A hot cooking drum is bolted to its drive shaft through a heat-insulating star. This part joins star and shaft. Positions are in mm behind the star's rear face.

- Shaft: carbon steel C45, 50 across, with a nose 44 across toward the drum; the joint is permanent.
- Star: 10 thick, 182 across, bore 80. It must be centred by that bore, no deeper than 4.
- Six M10 screws on a circle of 160 come from behind, heads 16 across, 10 kN each.
- A collar of 194 bore surrounds the joint.
- A fixed bearing housing, 126 across, begins at 28; a fixed plate at 40.
- A fixed inductive sensor, 12 across with a range of 4, begins at 25.5 on the screws' circle and counts their heads.
- Torque 150 N m at the peak. Drum and food: 570 N acting 300 ahead.
- About 110 °C, dry. 200 a year.

The flange has to weld well to a carbon steel shaft and stay flat under 60 kN of clamping. Mild steel S235, turned and drilled, does this cheaply. It sits in a dry place, so blackening is enough.

The disc is 186 mm across and 14 mm thick. That leaves 5 mm of metal outside the screw heads and 4 mm to the collar all round. The bending moment is 570 × 0.3 = 171 N m. At the 44 mm bore this gives 6 × 171,000/(π × 22 × 14²) = 76 MPa. This stress reverses at every turn of the drum, so its measure is not the yield but the fatigue strength. That is about 170 MPa for plain S235, but the bore lies right beside the weld, where the steel stands only about 25 MPa for long. Even with the spigot counted in, which makes the metal there 18 mm thick, the stress is 76 × (14/18)² = 46 MPa, so the flange as drawn is too weak at the bore. It needs a boss behind the disc, 100 mm across and 10 mm high, and a shaft nose 10 mm longer. The metal at the bore is then 28 mm thick and bears 76 × (14/28)² = 19 MPa. At the boss's edge the disc bears 6 × 171,000/(π × 50 × 14²) = 33 MPa, in plain steel. The boss lies inside the ring of screw heads and ends 28 − 14 − 10 = 4 mm short of the bearing housing. The weld itself still needs a sum of its own once its size is set.

A spigot 79.7 mm across and 4 mm high centres the star with 0.3 mm of play. The bore runs right through disc and spigot, so the shaft's nose can be welded from the drum side. C45 hardens and can crack beside a weld made cold, so the joint is preheated to about 200 °C and cools slowly. Six 11 mm holes pass the screws. The screw heads, 10 mm high, lie outside the bearing housing's 126 mm and end 16 mm short of the plate. They pass the sensor at 25.5 − 14 − 10 = 1.5 mm, well within its range, so the disc can't be made thicker at the screws without moving the sensor.

CAD program (CadQuery, mm):

```python
"""Spin flange. z runs toward the drum from the disc's rear face, which lies 14 behind the star's rear face."""

import cadquery as cq

CLEAR = {3: 3.4, 4: 4.5, 5: 5.5, 6: 6.6, 8: 9, 10: 11, 12: 13.5}  # clearance holes

DRUM_PCD = 160
DRUM_SCREW, DRUM_SPIGOT, FLANGE_D = 10, 80, DRUM_PCD + 26
FLANGE_T = 14
BARRIER_SEAT = 4
BARRIER_PLAY = 0.3
SHAFT_NOSE = 44
BEVEL = 1

flange = (
    cq.Workplane("XY")
    .circle(FLANGE_D / 2)
    .extrude(FLANGE_T)
    .edges("%CIRCLE")
    .chamfer(BEVEL)
    .faces(">Z")
    .workplane(origin=(0, 0, 0))
    .circle((DRUM_SPIGOT - BARRIER_PLAY) / 2)
    .extrude(BARRIER_SEAT)
    .faces(">Z")
    .workplane(origin=(0, 0, 0))
    .hole(SHAFT_NOSE)
)

# lead-in chamfers on the spigot and both ends of the bore
flange = flange.faces(">Z").edges().chamfer(BEVEL)
flange = flange.faces("<Z").edges(cq.selectors.RadiusNthSelector(0)).chamfer(BEVEL)

result = (
    flange.faces(">Z")
    .workplane(origin=(0, 0, 0))
    .polarArray(DRUM_PCD / 2, 0, 360, 6)
    .hole(CLEAR[DRUM_SCREW])
)
```
